- Carries a robot cart's control box, 3.1 kg, and comes out with it for service. Datum: the frame's centre line (x) and rear face (y).
- The box is 290 × 250 mm, centred at x 20, y 161. M4 screws from below hold it at x −35 and 75, y 80 and 242.
- Support: a rear rail (y 0 to 30) and two lengthwise rails centred at x ±100, all slotted for M6.
- Brackets stand on the rear rail from x ±147 outward.
- Way out: up 8 mm, forward 34 mm, then right, between posts that leave y 30 to 410 open.
- Battery leads pass at x 133, y 51 (18 mm grommet hole).
- Nine leads to drives and bumper are gripped at x −20, y 348 (32 mm grommet hole).
- 10 a year, sheltered outdoors.

The way out shapes this deck. Moved 34 mm forward, everything must lie between y 30 and 410. The rear edge starts at y 4, so it passes the post at 38. The foremost point, at 372, reaches 406.

The sheet is 294 mm wide, 2 mm past the box on each side. At the rear, only a tongue within x ±127 lies on the rail, clear of the brackets. The right-hand part starts in front of them, at y 33.

The main edge stops at y 334. A 48 mm wide ear carries on round the drive leads' grommet, so their grip is on the deck itself.

Box and rails give the support, so flat 1.9 mm 5052 is enough, laser-cut and anodised with no bends. A 160 × 126 mm window between the box's feet saves 0.1 kg. Four M6 screws hold the deck: two into the rear rail and two into the lengthwise rails.

The part in FreeCAD (millimetres):

```python
"""Middle deck."""

import FreeCAD as App
import Part
from FreeCAD import Vector

SHEET = 1.9
CLEAR = {3: 3.4, 4: 4.5, 5: 5.5, 6: 6.6, 8: 9}
PROFILE = 30
HALF = PROFILE / 2
REAR_Y = HALF
INNER_X = 100
GROMMET_HOLE = 32
SMALL_GROMMET_HOLE = 18
MID_DECK_GROMMET = (-20, 348)
MID_DECK_WINDOW, MID_DECK_EAR = ((-80, 80), (98, 224)), 24  # under the box; the ear reaches round the grommet
MID_DECK_Y = (4, 33, 334)  # rear of the tongue, rear and front of the deck
MID_DECK_SCREWS = [(s * INNER_X, y) for s in (-1, 1) for y in (REAR_Y, 326)]
WINDOW_R = 10
BOX_X, BOX_Y = 20, 161
BOX_W = 290
BOX_FEET = [(s * 55, t * 81) for s in (-1, 1) for t in (-1, 1)]
BATTERY_GROMMET = (113, -110)  # through the floor and the deck


def polygon(points, radius):
    """A closed outline, with its corners rounded, as thick as the sheet."""
    corners = [Vector(x, y, 0) for x, y in points]
    plate = Part.Face(Part.makePolygon(corners + corners[:1])).extrude(Vector(0, 0, SHEET))
    upright = [e for e in plate.Edges if abs(e.Vertexes[0].Z - e.Vertexes[-1].Z) > SHEET / 2]
    return plate.makeFillet(radius, upright)


def window(across, along, radius):
    """An opening between two values of x and two of y."""
    return polygon([(across[a], along[b]) for a, b in ((0, 0), (1, 0), (1, 1), (0, 1))], radius)


def mirrored(right_half):
    """An outline that is symmetric about x = 0."""
    return [*right_half, *((-x, y) for x, y in reversed(right_half))]


def moved(points, by):
    return [(x + by[0], y + by[1]) for x, y in points]


def holes(points, diameter):
    return [Part.makeCylinder(diameter / 2, 3 * SHEET, Vector(x, y, -SHEET)) for x, y in points]


left, right = BOX_X - BOX_W / 2 - 2, BOX_X + BOX_W / 2 + 2
tongue, rear, front = MID_DECK_Y
ear = moved(mirrored([(MID_DECK_EAR, front - MID_DECK_GROMMET[1]), (MID_DECK_EAR, MID_DECK_EAR)]), MID_DECK_GROMMET)
deck = polygon([(left, tongue), (-left, tongue), (-left, rear), (right, rear), (right, front), *ear, (left, front)], 5)
deck = deck.cut([
    window(*MID_DECK_WINDOW, WINDOW_R),
    *holes([MID_DECK_GROMMET], GROMMET_HOLE),
    *holes(MID_DECK_SCREWS, CLEAR[6]),
    *holes(moved(BOX_FEET, (BOX_X, BOX_Y)), CLEAR[4]),
    *holes(moved([BATTERY_GROMMET], (BOX_X, BOX_Y)), SMALL_GROMMET_HOLE),
])

result = deck
Part.show(result)
```
